Inside a spindle shaft, six jaws pull a tool holder in with about 10 kN. This part anchors them. Distances run forward from its seat in the shaft.
- Shaft: M16 x 1 thread, 16 deep behind the seat; 22.8 mm chamber ahead of it. Access is from the front only.
- Jaw feet pull forward on it at 10, with 8 kN in all. They are 3.9 long and 11.3 mm across inside, with a 0.6 chamfer at the inner front edge, and rock 4.3 degrees. The jaws' bore ahead of the feet is 15.8, with a 0.8 radius in the corner where it meets them.
- A spacer ring for the jaws, 15.05 bore and 2.5 long, is bonded on behind the feet.
- An 8 mm drawbar slides through.
- With no tool, an 11 mm cone shank stops against the front at 14, with 2 kN.
- The plane at 10 must hold within 0.02.
- Millions of tool changes; 300 a year.

The feet need a hard ledge and the thread a tough core. So it is 42CrMo4, turned, with the head nitrided to 55 HRC and the thread left soft, then ground.

A collar 15 mm across and 4 long forms the ledge. Behind it an 11 mm neck, 4.3 wide, takes the 3.9 mm feet with 0.4 to spare. With the 8.1 bore the neck has 43 mm² of steel, so 8 kN gives about 185 MPa before the notch is counted.

The notch governs fatigue, so the neck meets the collar in a 0.7 radius. The 0.6 chamfer on the feet clears it. The neck's rear corner, at 5.7, carries the same 8 kN; left sharp, it would be where the neck cracks first. So it has a 0.4 radius, which just fits in the 0.4 to spare behind the feet.

Behind the neck, a 15 mm land 2.5 long locates the spacer ring. A 22.4 flange then bears on the shaft's seat, and the M16 thread, 14 long with a relief, holds it there with thread lock. A slot 3 wide and 2 deep across the front takes the driver.

The model, in CadQuery:

```python
"""Gripper bush. The jaws hook behind its collar.

z = 0 is the front face and z runs to the back, so the seat is at z = 14.
Names that end in _Z are distances from the spindle's nose.
"""

import cadquery as cq

PLAY = 0.1
BUSH_Z = 38
BUSH_SEAT_Z = 52
BUSH_THREAD = 16
BUSH_THREAD_L = 14
COLLAR_D, COLLAR_EDGE, PIVOT_Z, NECK_D, NECK_W, BUSH_SLOT, BUSH_SLOT_H = 15, 0.5, 42, 11, 4.3, 3, 2
JAW_D = 20.8
JAW_BACK_D = 22.4
NECK_ROOT = 0.7
NECK_REAR_ROOT = 0.4
CROWN_H = 2.5
ROD_D = 8


def groove(d0, d1, z, width):
    return cq.Workplane("XY", origin=(0, 0, z)).circle(d1 / 2).circle(d0 / 2).extrude(width)


RELIEF_W = 2
RELIEF_DEPTH = 0.8
CROWN_Z = PIVOT_Z + NECK_W
BUSH_COLLAR, BUSH_FLANGE, BUSH_SEAT = PIVOT_Z - BUSH_Z, CROWN_Z + CROWN_H - BUSH_Z, BUSH_SEAT_Z - BUSH_Z
BUSH_TOP = BUSH_SEAT + BUSH_THREAD_L
BUSH_OUT = [(COLLAR_D - 1, 0), (COLLAR_D, 0.5), (COLLAR_D, BUSH_FLANGE), (JAW_BACK_D, BUSH_FLANGE), (JAW_BACK_D, BUSH_SEAT),
            (BUSH_THREAD, BUSH_SEAT), (BUSH_THREAD, BUSH_TOP - 0.8), (BUSH_THREAD - 2 * 0.8, BUSH_TOP)]
BUSH_BORE = ROD_D + PLAY

part = (
    cq.Workplane("XZ")
    .polyline([(0, 0), *[(d / 2, z) for d, z in BUSH_OUT], (0, BUSH_TOP)])
    .close()
    .revolve(360, (0, 0, 0), (0, 1, 0))
    .cut(groove(NECK_D, JAW_D, BUSH_COLLAR, NECK_W))
)

# The collar's rear face: outer edge broken, root at the neck rounded
collar_edges = cq.selectors.BoxSelector((-1, -1, BUSH_COLLAR - 0.1), (1, 1, BUSH_COLLAR + 0.1))
part = part.edges(collar_edges).edges(cq.selectors.RadiusNthSelector(-1)).chamfer(COLLAR_EDGE)
part = part.edges(collar_edges).edges(cq.selectors.RadiusNthSelector(0)).fillet(NECK_ROOT)

# The neck's rear corner carries the same pull; its radius fits in the gap behind the feet
rear_edges = cq.selectors.BoxSelector((-1, -1, BUSH_COLLAR + NECK_W - 0.1), (1, 1, BUSH_COLLAR + NECK_W + 0.1))
part = part.edges(rear_edges).edges(cq.selectors.RadiusNthSelector(0)).fillet(NECK_REAR_ROOT)

result = (
    part
    .cut(groove(BUSH_THREAD - 2 * RELIEF_DEPTH, JAW_D, BUSH_SEAT, RELIEF_W))
    .cut(cq.Workplane("XY").circle(BUSH_BORE / 2).extrude(BUSH_TOP))
    .cut(cq.Workplane("XY").box(COLLAR_D + 1, BUSH_SLOT, BUSH_SLOT_H, centered=(True, True, False)))
)
```
